- Turntable between a pan hub and the carriage with its throwing heads; also carries the pan motor.
- Datum: pan axis, hub's top face z = 0, x forward.
- Hub: 69 mm flange, 43 mm ball way, four M3 threads on 30 mm radius at 45°.
- Carriage: stands at z = 3.5. Its shells clamp lugs at (0, ±46), leaving 3.6 mm, with screws along x at z = 15.5.
- NEMA 17 motor, standing up at x = −66; pinion below.
- Fixed lid, z = −11 to −8.5, with a stop slot 8.8 wide on 45 mm radius behind the axis. Pan range is ±20°; pan torque peaks at 1.8 N·m.
- 6 mm home switch at (−80, −28).
- Rear box and board screwed from below at x = −143, y = ±33 and ±23, z = −8.5. Motor cover screws at (−114, ±30).
- Two 4.5 mm cables rise about 90 mm behind the axis, then go down into the box.
- Lifting: 112 N. 2,000 a year.

Everything that turns hangs on this plate, so stiffness decides the material: glass-filled nylon, moulded so that lugs, peg and bosses come with it.

The deck is 3.5 mm thick, as the hub and carriage heights require. A 2.5 mm skirt round a 106 mm disc and a 90 mm wide rear platform stiffens it. A ring underneath centres it on the hub's flange, so the four countersunk screws only clamp.

The stop peg sees 1.8/0.045 = 40 N about 10 mm below its root. Even with its 4 mm core that is about 8 MPa.

Each lug is 3.5 × 10 mm. Beside its 3.3 mm hole, 56 N of lifting load gives about 2.5 MPa.

The cables flex at every pan move, so their slot is rounded by 1.7 mm from both faces. A small post behind it takes a cable tie, which keeps that movement out of the connectors. Two openings beside the post lead down to the box. The slot's waist starts 89.5 mm from the axis, but cables at 90 mm reach in to 87.75 mm, so it pushes them out by up to 1.75 mm. A slot wide enough to clear them would, with its rounds, open at 86.05 mm, 1.1 mm under the middle of the motor's back, at 87.15 mm; this one opens at 87.8 mm and stops 0.65 mm short of it. Two plain tapers would meet at the waist in a blunt edge, which would rub the cables at every pan move. The two rounds leave only a 0.1 mm flat between them and run smoothly into it, so the cables still lean on the waist but slide over a round.

The model, in FreeCAD:

```python
"""Pan plate. Here z is measured from the floor: the hub's top face, the brief's z = 0, lies at 765.5."""

import math
import FreeCAD as App
import Part
from FreeCAD import Vector

WALL = 2.5
DRAFT = 0.6
SHOW_DRAFT = 1
BORE = 43
CLEAR = 3.3
BOSS_D = 5.9
HARD_PILOT = 2.5
SENSOR_D = 6
BOND = 0.2
HOUSING_Z1 = 754.5
HUB_FLANGE_D = 69
HUB_SCREW_R = 30
LID_TOP = HOUSING_Z1 + WALL
DECK_Z, DECK_T, PAN_PLATE_Z0, PAN_DISC_D, PLATFORM_X, PLATFORM_HALF = 769, 3.5, 758, 106, -157, 45
PAN_MODULE = 1
SECTOR_TEETH = 114
PAN_TEETH = 18
STOP_PEG_R = 45
STOP_PEG_D = 8
STEPPER_PAD = 0.8
STEPPER_X = -PAN_MODULE * (SECTOR_TEETH + PAN_TEETH) / 2
STEPPER_HOLES = [(x, y) for x in (-15.5, 15.5) for y in (-15.5, 15.5)]  # NEMA 17
HOME_AT = (-80, -28)
TRUNK_R = 95
TRUNK_SWING = 14
TRUNK_SLOT_W = 11
TRUNK_SLOT_R = 1.7  # just under half the deck
TIE_X = -117.5
TIE_Z = 782
TIE_POST_T = 2.4
HOOD_SCREWS = [(-114, -30), (-114, 30)]
DECK_HOLE_X = -121
REAR_BOX_SCREWS = [(-143, -33), (-143, 33)]
JUNCTION_X = -143
JUNCTION_HOLES = [(0, -23), (0, 23)]
LUG_T = 3.5
PLATE_LUG_X = 46
PLATE_SCREW_Y = 781
LUG_W = 10


def polar(radius, angle, centre=(0, 0)):
    return (centre[0] + radius * math.cos(math.radians(angle)), centre[1] + radius * math.sin(math.radians(angle)))


def lean(depth, draft=DRAFT):
    """How far a drafted wall moves over a depth."""
    return abs(depth) * math.tan(math.radians(draft))


def outline(x0, x1, y0, y1, z, radius=0):
    """A rectangle with rounded corners."""
    if not radius:
        return Part.makePolygon([Vector(x0, y0, z), Vector(x1, y0, z), Vector(x1, y1, z), Vector(x0, y1, z), Vector(x0, y0, z)])
    r, k = radius, radius * (1 - math.sqrt(0.5))
    curves = [
        Part.LineSegment(Vector(x0 + r, y0, z), Vector(x1 - r, y0, z)),
        Part.Arc(Vector(x1 - r, y0, z), Vector(x1 - k, y0 + k, z), Vector(x1, y0 + r, z)),
        Part.LineSegment(Vector(x1, y0 + r, z), Vector(x1, y1 - r, z)),
        Part.Arc(Vector(x1, y1 - r, z), Vector(x1 - k, y1 - k, z), Vector(x1 - r, y1, z)),
        Part.LineSegment(Vector(x1 - r, y1, z), Vector(x0 + r, y1, z)),
        Part.Arc(Vector(x0 + r, y1, z), Vector(x0 + k, y1 - k, z), Vector(x0, y1 - r, z)),
        Part.LineSegment(Vector(x0, y1 - r, z), Vector(x0, y0 + r, z)),
        Part.Arc(Vector(x0, y0 + r, z), Vector(x0 + k, y0 + k, z), Vector(x0 + r, y0, z)),
    ]
    return Part.Wire([c.toShape() for c in curves])


def rect(x0, x1, y0, y1, z0, z1, radius=0, draft=DRAFT):
    """A block from z0 to z1, narrowing by the draft."""
    base = outline(x0, x1, y0, y1, z0, radius)
    if not draft:
        return Part.Face(base).extrude(Vector(0, 0, z1 - z0))
    d = lean(z1 - z0, draft)
    end = outline(x0 + d, x1 - d, y0 + d, y1 - d, z1, radius - d if radius else 0)
    return Part.makeLoft([base, end], True, True)


def discs(d, points, z0, z1, draft=DRAFT):
    """Round prisms from z0 to z1, narrowing by the draft."""
    height, way = abs(z1 - z0), Vector(0, 0, math.copysign(1, z1 - z0))
    if not draft:
        return [Part.makeCylinder(d / 2, height, Vector(x, y, z0), way) for x, y in points]
    return [Part.makeCone(d / 2, d / 2 - lean(height, draft), height, Vector(x, y, z0), way) for x, y in points]


def slots(width, height, points, z0, z1, radius=0, draft=DRAFT):
    return [rect(x - width / 2, x + width / 2, y - height / 2, y + height / 2, z0, z1, radius, draft) for x, y in points]


def arc_slot(radius, middle, half_angle, width, z0, z1):
    inner, outer = radius - width / 2, radius + width / 2
    a0, a1 = middle - half_angle, middle + half_angle
    corners = [
        polar(outer, a0), polar(outer, middle),
        polar(outer, a1), polar(width / 2, a1 + 90, polar(radius, a1)),
        polar(inner, a1), polar(inner, middle),
        polar(inner, a0), polar(width / 2, a0 - 90, polar(radius, a0)),
    ]
    p = [Vector(x, y, z0) for x, y in corners]
    arcs = [Part.Arc(p[k], p[k + 1], p[(k + 2) % 8]).toShape() for k in (0, 2, 4, 6)]
    return Part.Face(Part.Wire(arcs)).extrude(Vector(0, 0, z1 - z0))


def hole(at, along, d, depth):
    """A hole that is drilled in a jig."""
    return Part.makeCylinder(d / 2, depth, Vector(*at), Vector(*along))


CENTRE = [(0, 0)]
HUB_TOP = DECK_Z - DECK_T
HUB_SCREWS = [polar(HUB_SCREW_R, a) for a in (45, 135, 225, 315)]
PAN_PLATE_HOLES = [hole((-2, side * PLATE_LUG_X, PLATE_SCREW_Y), (1, 0, 0), CLEAR, 4) for side in (-1, 1)]
STEPPER_SCREWS = [(STEPPER_X + x, y) for x, y in STEPPER_HOLES]
JUNCTION_SCREWS = [(JUNCTION_X + x, y) for x, y in JUNCTION_HOLES]

# disc and platform, hollow from below
plate = discs(PAN_DISC_D, CENTRE, PAN_PLATE_Z0, DECK_Z, SHOW_DRAFT)[0]
plate = plate.fuse(rect(PLATFORM_X, 0, -PLATFORM_HALF, PLATFORM_HALF, PAN_PLATE_Z0, DECK_Z, 4, SHOW_DRAFT)).removeSplitter()
hollow = discs(PAN_DISC_D - 2 * WALL, CENTRE, PAN_PLATE_Z0, HUB_TOP, SHOW_DRAFT)[0]
hollow = hollow.fuse(rect(PLATFORM_X + WALL, -WALL, -PLATFORM_HALF + WALL, PLATFORM_HALF - WALL, PAN_PLATE_Z0, HUB_TOP, 4 - WALL, SHOW_DRAFT)).removeSplitter()
plate = plate.cut(hollow)

pilot = discs(HUB_FLANGE_D + 4.5, CENTRE, HUB_TOP + 0.5, HUB_TOP - 3)[0]  # pilot of the hub
pilot = pilot.cut(discs(HUB_FLANGE_D + 0.15, CENTRE, HUB_TOP + 0.5, HUB_TOP - 3, -DRAFT)[0])
pads = [pilot]
pads += discs(STOP_PEG_D + 2 * lean(HUB_TOP - HOUSING_Z1), [(-STOP_PEG_R, 0)], HUB_TOP + 0.5, HOUSING_Z1 + 0.2)  # stop peg
pads += discs(7, STEPPER_SCREWS, HUB_TOP + 0.5, HUB_TOP - STEPPER_PAD)
pads += slots(LUG_T + 2 * lean(PLATE_SCREW_Y - DECK_Z), LUG_W, [(0, side * PLATE_LUG_X) for side in (-1, 1)], DECK_Z - 0.5, PLATE_SCREW_Y + 5)
pads += discs(SENSOR_D + 4, [HOME_AT], HUB_TOP + 0.5, DECK_Z - 7)

# Screw bosses, cored for a thread-forming screw.
BOSS_TIP = PAN_PLATE_Z0 - 1
BOSSES = REAR_BOX_SCREWS + JUNCTION_SCREWS
pads += discs(BOSS_D + 2 * lean(HUB_TOP - BOSS_TIP), BOSSES, HUB_TOP + 0.5, BOSS_TIP)
plate = plate.fuse(pads).removeSplitter()

pockets = discs(STOP_PEG_D / 2, [(-STOP_PEG_R, 0)], DECK_Z, LID_TOP)
pockets += discs(HARD_PILOT, BOSSES, BOSS_TIP, HUB_TOP + 0.3)
pockets += discs(SENSOR_D + BOND, [HOME_AT], DECK_Z - 7, DECK_Z, 0)
pockets += discs(BORE, CENTRE, HUB_TOP, DECK_Z, 0)
pockets += discs(22.1, [(STEPPER_X, 0)], HUB_TOP, DECK_Z, 0)
pockets += discs(CLEAR, STEPPER_SCREWS + HOOD_SCREWS + HUB_SCREWS, HUB_TOP - STEPPER_PAD, DECK_Z, 0)
pockets += slots(18, 20, [(DECK_HOLE_X, side * (10 + TIE_POST_T / 2)) for side in (-1, 1)], HUB_TOP, DECK_Z, 4, 0)
plate = plate.cut(pockets)

plate = plate.fuse(slots(4.5, TIE_POST_T, [(TIE_X, 0)], DECK_Z, TIE_Z + 4)).removeSplitter()  # the trunks are tied to this post
plate = plate.cut(arc_slot(TRUNK_R, 180, TRUNK_SWING, TRUNK_SLOT_W, HUB_TOP, DECK_Z)).removeSplitter()  # their slot is rounded from both faces, as they lean on its waist
waist = [e for e in plate.Edges if isinstance(e.Curve, Part.Circle) and abs(e.Curve.Radius - (TRUNK_R - TRUNK_SLOT_W / 2)) < 1e-4]
plate = plate.makeFillet(TRUNK_SLOT_R, waist)  # each round runs on along the whole rim

plate = plate.cut(discs(6.9, HUB_SCREWS, DECK_Z, DECK_Z - 1.8, 45))
plate = plate.cut(PAN_PLATE_HOLES)

result = plate
Part.show(result)
```
